Shaft of a 1,500 rpm alternator with one bearing; the engine's flywheel carries the front end through thin discs. Positions run rearward from the flywheel housing's face.

- Two coupling discs with 110 holes, −25.4 to −21.4, to be centred.
- Coupling hub, bore 110, from −21.4 to 110; keyway 28 wide.
- Rotor core, bore 130, from 360 to 690; keyway 32.
- Bearing cap, bore 93, from 798 to 815, not touching.
- Ball bearing 75 × 160 × 37, from 815.
- Exciter armature and diode carrier, bore 70, from 892 to 995; one keyway, 20.
- Two 10 mm² leads run from the diodes at the rear end to coils ahead of the bearing.
- Torque 2,480 N m; 22 kN m in a short circuit.
- 200 a year.

Everything slides on from one end or the other, so the diameters fall away both ways from a 140 collar ahead of the core. The core comes from the rear and stops on the collar; the hub comes from the front and stops on the 122 part at 110.

I turn it from C45 bar and grind the seats. Hub, core and exciter seats are 0.1 over their bores, for fitting hot, and keys back them up. The front 8.6 is ground to 109.9, so the discs slip on.

The short circuit decides the strength. At the hub the 10 deep keyway leaves about 100 of the 110: 16 × 22,000,000 / (π × 100³) = 112 MPa in shear, which C45 stands.

The leads cannot pass outside the bearing's inner ring, so a 20 hole runs in from the rear end. An 18 hole at 45 degrees brings them out near 744, ahead of the bearing. Left sharp, the slanting one would end in a 45 degree edge on its rear side, where the spin presses the leads: it would cut their insulation. Inside, where the two holes meet, the leads bend over another edge. So both mouths and this edge are rounded to a radius of 2 and polished. The 20 hole keeps its full width to 758, past the slanting one, so that the two meet in one smooth edge, which a stone reaches through the slanting hole.

CAD program (build123d, mm):

```python
"""Rotor shaft."""

from math import acos, sin, tan
from build123d import *

PRESS = 0.04
HUB_SHRINK = 0.1
RUN = 0.1
CRANK_KEY = (22, 14, 70)
GEAR_KEY = (12, 8, 40)
KEYWAY, KEY_PLAY = {CRANK_KEY: (9, 5.4), GEAR_KEY: (5, 3.3)}, 0.02  # DIN 6885: depth in shaft and hub; play in the hub, JS9
DISC_INSET = 25.4
CORE_X = (360, 690)
ROTOR_SEAT_D, HUB_SEAT_D, EXCITER_SEAT_D, HUB_X, ROTOR_NOSE, ROTOR_END = 130, 110, 70, 110, -28, 1000
HUB_KEY, CORE_KEY, EXCITER_KEY = (28, 16, 110), (32, 18, 280), (20, 12, 90)
ROTOR_KEYS = {"Hub key": (HUB_KEY, 46, HUB_SEAT_D), "Core key": (CORE_KEY, sum(CORE_X) / 2, ROTOR_SEAT_D), "Exciter key": (EXCITER_KEY, 945, EXCITER_SEAT_D)}
KEYWAY |= {HUB_KEY: (10, 6.4), CORE_KEY: (11, 7.4), EXCITER_KEY: (7.5, 4.9)}
LEAD_BORE, LEAD_BORE_X, LEAD_SLANT = 20, 790, 45  # the field's leads pass under the bearing inside the shaft
LEAD_EDGE_R = 2  # on every edge that the leads touch; polished
BEARING_CAP_BORE = 93
DISC_T = 2
BEARING = (75, 160, 37)
BEARING_X = 815
EXCITER_X = (892, 942)
ADD = Mode.ADD
CUT = Mode.SUBTRACT


def bent_line(points, radii, closed=False):
    """Straights through the points, with a tangent arc at each corner that has a radius."""
    points, corners, edges = [Vector(p) for p in points], [], []
    for k, (corner, radius) in enumerate(zip(points, radii)):
        if radius and (closed or 0 < k < len(points) - 1):
            back, on = (points[k - 1] - corner).normalized(), (points[(k + 1) % len(points)] - corner).normalized()
            half = acos(back.dot(on)) / 2
            corners.append((corner + back * (radius / tan(half)), corner + (back + on).normalized() * (radius / sin(half) - radius), corner + on * (radius / tan(half))))
        else:
            corners.append((corner,))
    for k, corner in enumerate(corners):
        if len(corner) == 3:
            edges.append(Edge.make_three_point_arc(*corner))
        following = corners[(k + 1) % len(corners)][0]
        if (closed or k < len(corners) - 1) and (following - corner[-1]).length > 1e-6:
            edges.append(Edge.make_line(corner[-1], following))
    return Wire(edges)


def outline(corners, radius=0):
    """A closed outline through corners (u, v) or (u, v, radius)."""
    return bent_line([c[:2] for c in corners], [c[2] if len(c) > 2 else radius for c in corners], closed=True)


def oblong(u0, u1, v0, v1, radius=0):
    (u0, u1), (v0, v1) = sorted((u0, u1)), sorted((v0, v1))
    return outline([(u0, v0), (u1, v0), (u1, v1), (u0, v1)], radius)


def circle(d, u=0, v=0):
    return Wire.make_circle(d / 2, Plane(origin=(u, v, 0)))


def prism(axis, shape, start, end, mode=ADD, holes=()):
    """Extrudes an outline along X (drawn in y, z), Y (x, z) or Z (x, y)."""
    plane, way = {"X": (Plane.YZ, Vector(1, 0, 0)), "Y": (Plane.XZ, Vector(0, 1, 0)), "Z": (Plane.XY, Vector(0, 0, 1))}[axis]
    sketch = Face(shape if isinstance(shape, Wire) else outline(shape), list(holes))
    add(Solid.extrude(Pos(way * start) * plane.location * sketch, way * (end - start)), mode=mode)


def disc(axis, d, start, end, at=(0, 0), mode=ADD, bore=0):
    prism(axis, circle(d, *at), start, end, mode, [circle(bore, *at)] if bore else ())


def turned(axis, profile, at=(0, 0), mode=ADD):
    """Revolves corners (radius, along) or (radius, along, fillet) about an axis through the point."""
    frame = {"X": Pos(0, *at) * Rot(0, 90, 0), "Y": Pos(at[0], 0, at[1]) * Rot(-90, 0, 0), "Z": Pos(*at, 0)}[axis]
    add(frame * Solid.revolve(Plane.XZ.location * Face(outline(profile)), 360, Axis.Z), mode=mode)


def stepped(start, *steps, bore=0):
    """The profile of a shaft or sleeve from steps (diameter, up to)."""
    profile = [(bore / 2, start)]
    for d, end in steps:
        profile += [(d / 2, start), (d / 2, end)]
        start = end
    return [*profile, (bore / 2, start)]


def key_outline(key, middle=0):
    width, _, length = key
    return oblong(middle - length / 2, middle + length / 2, -width / 2, width / 2, width / 2)


HUB_FACE = 2 * DISC_T - DISC_INSET
LEAD_WAY = Pos(LEAD_BORE_X, 0, 0) * Rot(0, -LEAD_SLANT, 0)


def rotor_steps():
    """Diameters of the shaft, and how far each reaches; the first centres the coupling discs."""
    return [(HUB_SEAT_D - RUN, HUB_FACE + 2), (HUB_SEAT_D + HUB_SHRINK, HUB_X), (ROTOR_SEAT_D - 8, CORE_X[0] - 12), (ROTOR_SEAT_D + 10, CORE_X[0]), (ROTOR_SEAT_D + HUB_SHRINK, CORE_X[1]), (BEARING_CAP_BORE - 1, BEARING_X),
            (BEARING[0] + PRESS / 2, BEARING_X + BEARING[2]), (BEARING[0] - 0.5, EXCITER_X[0]), (EXCITER_SEAT_D + HUB_SHRINK, ROTOR_END)]


with BuildPart() as shaft:
    turned("X", stepped(ROTOR_NOSE, *rotor_steps()))
    chamfer([shaft.edges().filter_by(GeomType.CIRCLE).sort_by(Axis.X)[k] for k in (0, -1)], 2)
    for key, x, seat in ROTOR_KEYS.values():
        prism("Z", key_outline(key, x), seat / 2 - KEYWAY[key][0], seat, CUT)
    turned("X", [(0, LEAD_BORE_X - 38), (LEAD_BORE / 2, LEAD_BORE_X - 32), (LEAD_BORE / 2, ROTOR_END), (0, ROTOR_END)], mode=CUT)  # runs on past the slanting hole
    with Locations(LEAD_WAY):
        disc("Z", LEAD_BORE - 2, 0, 80, mode=CUT)
    slant_ends = [edge for edge in shaft.edges().filter_by(GeomType.BSPLINE) if CORE_X[1] < (edge @ 0.5).X < BEARING_X]
    fillet([*slant_ends, shaft.edges().group_by(Axis.X)[-1].sort_by(SortBy.LENGTH)[0]], LEAD_EDGE_R)

result = shaft.part
```
